An air-cooled engine on a survey multicopter needs a fan on its crankshaft that draws air in along the axis and blows it into a cowl. Heights are from the flat face of the generator's rotor, on the crank axis. That face has three M4 threads on a 36 mm circle, and a 20 mm starter hub stands up from its centre. The cowl is 156 mm across inside; its end wall is 27 mm up and has a 100 mm opening. A fixed inlet throat, 69.6 mm outside, comes down to 25.5 mm, and little air may leak back round it. Above 30 mm the space belongs to the inlet. The fan turns at 7,000 to 8,000 rpm, on a shaft at about 80 °C, and should raise about 10 mbar. One per aircraft, 60 a year.

Pressure at this size calls for a radial fan, and a closed one loses less air over its vane tips. Back disc, vanes and front ring in one piece would need a complicated mould. At 60 a year I print it in PA12 powder.

It is 120 mm across with eleven straight radial vanes, 1.2 mm thick. At 7,000 rpm the rim moves at 44 m/s, and ρu² is about 22 mbar; I count on half of that, to be tested. At 8,000 rpm the hoop stress in a free rim is ρu² = 1,010 × 50² = 2.5 MPa, low for warm nylon.

The eye is a collar of 72 mm bore that rises to 28 mm. It overlaps the inlet throat by 2.5 mm with 1.2 mm of clearance all round, which limits the leak.

A 20.3 mm bore centres the fan on the starter hub. The hub disc is 4 mm thick, and its three 6.9 mm holes take pressed-in 7 mm steel sleeves, so the screws clamp on steel and not on creeping plastic. An M4 cap head is no wider than the sleeve, so each sleeve has a flange on top, 11 mm across and 1 mm thick, which keeps the disc on the rotor if the press fit slackens.

The part in build123d (millimetres):

```python
"""Fan. A radial fan, centred on the starter's socket; its eye shows in the inlet's mouth."""

import math
from build123d import *

FAN_PCD = 36
FAN_BLADES = 11
FAN_EYE = 36
STARTER_D = 20
FAN_HUB_T = 4
LIMITER_SEAT = 6.9
UP = (0, 0, 1)
CUT = Mode.SUBTRACT


def bosses(d, length, starts, along=UP, mode=Mode.ADD):
    add([Solid.make_cylinder(d / 2, length, Plane(start, z_dir=along)) for start in starts], mode=mode)


def holes(d, depth, starts, along=UP):
    bosses(d, depth, starts, along, CUT)


def outline(points, r=0, plane=Plane.XY):
    """A polygon with its corners rounded."""
    with BuildSketch(plane) as sketch:
        Polygon(*points, align=None)
        if r:
            fillet(sketch.vertices(), r)
    return sketch.sketch


def prism(points, plane, depth, r=0, mode=Mode.ADD):
    extrude(outline(points, r, plane), depth, dir=plane.z_dir, mode=mode)


def turned(profile, plane=Plane.XY, mode=Mode.ADD):
    """Revolves (radius, height) points about the plane's normal."""
    revolve(outline(profile, plane=Plane(plane.origin, plane.x_dir, -plane.y_dir)), Axis(plane.origin, plane.z_dir), mode=mode)


def circle(radius, count, start=0, *z):
    """Points evenly spaced round the origin."""
    return [(radius * math.cos(a), radius * math.sin(a), *z) for a in (math.radians(start + 360 * k / count) for k in range(count))]


FAN_SCREWS = circle(FAN_PCD / 2, 3)

with BuildPart() as vane:
    prism([(FAN_EYE + 0.5, 1), (59, 1), (59, 20.5), (FAN_EYE + 0.5, 24.5)], Plane.XZ.offset(-0.6), 1.2)
with BuildPart() as fan:
    turned([(STARTER_D / 2 + 0.15, 0), (60, 0), (60, 1.2), (26, 1.5), (24, FAN_HUB_T), (STARTER_D / 2 + 0.15, FAN_HUB_T)])
    with PolarLocations(0, FAN_BLADES):
        add(vane.part)
    turned([(FAN_EYE, 24), (60, 20), (60, 21.4), (FAN_EYE + 2, 25.2), (FAN_EYE + 2, 28), (FAN_EYE, 28)])
    holes(LIMITER_SEAT, FAN_HUB_T, FAN_SCREWS)

result = fan.part
```
